- Keeps a gimbal's side tube in its seat.
- Tube: 25 mm in diameter. Its axis is the datum.
- Seat: a half-round in the end of a 6 mm thick rib. The rib's end face is 50 mm high and stops 1.2 mm short of the tube's axis. It has M3 threads, 7 mm deep, 21 mm above and below that axis.
- Each screw pulls with about 1 kN.
- In a hard landing the tube pushes along the rib's end face with up to 0.6 kN. The seat takes most of that, and the strap must not let the tube climb out.
- The gimbal turns about an axis 151 mm away, so keep the part light and close to the tube.
- 200 a year.

A strap this small is governed by its screws. I mill it from 6061-T6 plate, as thick as the rib at 6 mm, with an arc 4 mm thick round the tube and a flat ear at each end. It is 50 mm long overall, flush with the rib.

The arc itself is lightly loaded as long as the tube backs it. The screw pulls 21 mm from the tube's axis and the arc runs at 14.5 mm, so it carries up to 1.45 kN, and on 24 mm² that is 60 MPa. Without the tube behind it, the 6.5 mm between screw and arc would bend it at over 400 MPa, past yield, so the strap must fit the tube snugly. The ear is the weak place. The screw pulls 4.5 mm outside the arc, and on a root 6 mm wide and 5.7 mm thick that makes about 138 MPa in bending, against a yield near 240. A 3.2 mm fillet eases that corner.

The ears stop 0.3 mm short of the tube's axis. With the rib's own 1.2 mm, a gap of 1.5 mm stays open, so the screws always press on the tube. An M3 × 12 passes the 5.7 mm ear and the gap, and goes 4.8 mm into the rib.

The part in OpenSCAD (millimetres):

```openscad
// Tube strap, lying on its side: the tube's axis is z, the rib's height runs along x, and the rib lies toward -y.

$fn = 96;
eps = 0.01;

SIDES = [1, -1];
CLEAR_M3 = 3.4;
SPLIT = 0.3;  // the strap's ears stop this far short of the tube's axis
TUBE_D = 25;
RIB_T = 6;
RIB_END_H = 25;
STRAP_BOLT = 21;
STRAP_EAR = 6;
STRAP_WALL = 4;
STRAP_FILLET = 3.2;

module strap_profile() {
    difference() {
        offset(r = -STRAP_FILLET) offset(delta = STRAP_FILLET) {
            circle(d = TUBE_D + 2 * STRAP_WALL);
            square([2 * RIB_END_H, 2 * STRAP_EAR], center = true);
        }
        translate([-RIB_END_H - 1, SPLIT - TUBE_D])
            square([2 * RIB_END_H + 2, TUBE_D]);
        circle(d = TUBE_D);
    }
}

module strap_holes() {
    for (s = SIDES)
        translate([s * STRAP_BOLT, STRAP_EAR + eps, RIB_T / 2])
            rotate([90, 0, 0])
                cylinder(d = CLEAR_M3, h = STRAP_EAR + 2 * eps);
}

module strap() {
    difference() {
        linear_extrude(RIB_T) strap_profile();
        strap_holes();
    }
}

strap();
```
